In a ball screw's nut, this piece lifts 3.175 mm balls out of the groove, over the shaft's crest and back one 5 mm lead, in either direction, at a little over 1 m/s. It fits a round 10.5 mm window in the nut's wall and goes in from the bore side; from the shaft's axis, the crest is at radius 10, ball centres at 10.2, the nut's bore at 10.6 and its outside, which slides into a housing, at 18. The nut's right-hand groove, of 1.67 mm flank radius, passes 2.5 mm either side of the window's centre and is empty beyond the ball circuit, while the balls push the piece outward; it runs in grease at up to 60 °C, and we need 15,000 a year.

A curved channel at 15,000 a year calls for moulding, and acetal slides well in grease and stands the heat. The channel opens toward the shaft, so the mould opens along the window's axis, with 2 degrees of draft on the channel's walls.

The channel lifts ball centres by 1.5 mm, which takes a ball 0.11 mm clear of the crest's middle, but only 0.02 clear of its edges, 0.67 mm to either side, where the ball is still rising. The roof leaves another 0.15. The inner face is at radius 10.15. If the plug crept inward, a ball at the crest's edge would lose its 0.17, taken at a slight slant, after about 0.18 mm and be pinched. A face at radius 10.2 would touch the crest only after 0.2 mm, too late to prevent that; at 10.15 it touches after 0.15.

The plug is 10.54 mm across at the bore and tapers half a degree to a nose that enters freely. Four crush ribs stand 0.1 mm proud of the window and still grip if the moulding comes out small. Two domed lugs of 1.53 mm radius rest in the empty groove and take the outward push. The nose stops 0.3 mm below the nut's outside to clear the housing.

The part in FreeCAD (millimetres):

```python
"""Deflector."""

import FreeCAD as App
import Part
from FreeCAD import Vector
from math import cos, pi, radians, sin, tan

lead = 5  # the shaft's groove is chased and polished, not rolled; the nut's is lapped after hardening, not ground
ball_d = 3.175  # play is set by choosing the balls' size class for each shaft and nut
track_r = 10.2  # circle of the balls' centres
barrel_d = 36
bore_d = 21.2
window_d = 10.5
plug_sunk = 0.3  # under the barrel's face, to clear the housing
plug_inner_r = 10.15  # a plug that worked loose would meet the crest before it pinched a ball
plug_grip = 0.04
plug_draft, draft = 0.5, 2  # the plug grips at the bore and tapers to a nose that enters freely
rib_r, rib_proud, rib_top, rib_angles = 0.6, 0.1, 16, (30, 105, 210, 285)  # crush ribs still grip the window if the plug comes out small
return_angle, lift_angle = 22, 27  # half the span in which a ball moves aside, and in which it rises
return_lift, channel_play = 1.5, 0.15
lug_r, lug_angle = 1.53, 26
lug_z = lead * (0.5 + lug_angle / 360)

X, Z = Vector(1, 0, 0), Vector(0, 0, 1)


def radial(angle):
    return Vector(cos(radians(angle)), sin(radians(angle)), 0)


def ball_centre(angle):
    """A ball's centre at an angle (-180 to 180) from its deflector, where it climbs the crest and goes one lead back."""
    part = max(-1, min(1, angle / return_angle))
    across = part * (2 - abs(part))
    r = track_r + return_lift * cos(pi / 2 * min(1, abs(angle) / lift_angle)) ** 2
    return radial(angle) * r + Vector(0, 0, lead * (angle / 360 - across / 2))


def upright_cylinder(r):
    """A cylinder about the nut's axis, with its seam on the side away from the plug."""
    cylinder = Part.makeCylinder(r, 2 * window_d, Vector(0, 0, -window_d))
    return cylinder.rotated(Vector(), Z, 180)


def return_channel():
    """The S-shaped channel: the room that a ball with its play sweeps, open toward the shaft."""
    r, leg = ball_d / 2 + channel_play, 2
    foot = r + leg * tan(radians(draft))
    start, end = radial(draft - 90) * r, radial(90 - draft) * r
    arch = Part.Arc(start, Vector(r, 0, 0), end).toShape()
    legs = Part.makePolygon([end, Vector(-leg, foot, 0), Vector(-leg, -foot, 0), start])
    profile = Part.Wire([arch] + legs.Edges)
    sections = []
    for angle in range(-42, 43, 3):
        way = ball_centre(angle + 1) - ball_centre(angle - 1)
        y_dir = Vector(0, way.z, -way.y)
        turn = App.Rotation(y_dir.cross(way), y_dir, way, "ZYX")
        sections.append(profile.transformed(App.Placement(ball_centre(angle), turn).toMatrix()))
    return Part.makeLoft(sections, True, False, False, 8)


def deflector_blank():
    """The plug with its ribs and its two lugs, which rest in the idle groove of the nut, before its inner face is hollowed."""
    plug_r = (window_d + plug_grip) / 2 + bore_d / 2 * tan(radians(plug_draft))
    blank = Part.makeCone(plug_r, plug_r - barrel_d * tan(radians(plug_draft)), barrel_d, Vector(), X)

    at = Vector(0, window_d / 2 + rib_proud - rib_r, 0)
    rib = Part.makeCylinder(rib_r, rib_top - 1, at, X)
    rib = rib.fuse(Part.makeCone(rib_r, rib_r / 2, 1, at + X * (rib_top - 1), X))
    for angle in rib_angles:
        blank = blank.fuse(rib.rotated(Vector(), X, angle))
    blank = blank.common(upright_cylinder(barrel_d / 2 - plug_sunk))

    start, end = Vector(lug_r, 0, 0), radial(90 - draft) * lug_r
    dome = Part.Arc(start, radial(45 - draft / 2) * lug_r, end).toShape()
    sides = Part.makePolygon([end, Vector(-2, lug_r + 2 * tan(radians(draft)), 0), Vector(-2, 0, 0), start])
    lug = Part.Face(Part.Wire([dome] + sides.Edges)).revolve(Vector(), X, 360)
    lug = lug.translated(radial(-lug_angle) * track_r + Vector(0, 0, -lug_z))
    for angle in (180, 0):
        blank = blank.fuse(lug.rotated(Vector(), X, angle))
    return blank


deflector = deflector_blank()
deflector = deflector.cut(upright_cylinder(plug_inner_r))
deflector = deflector.cut(return_channel())

result = deflector
Part.show(result)
```
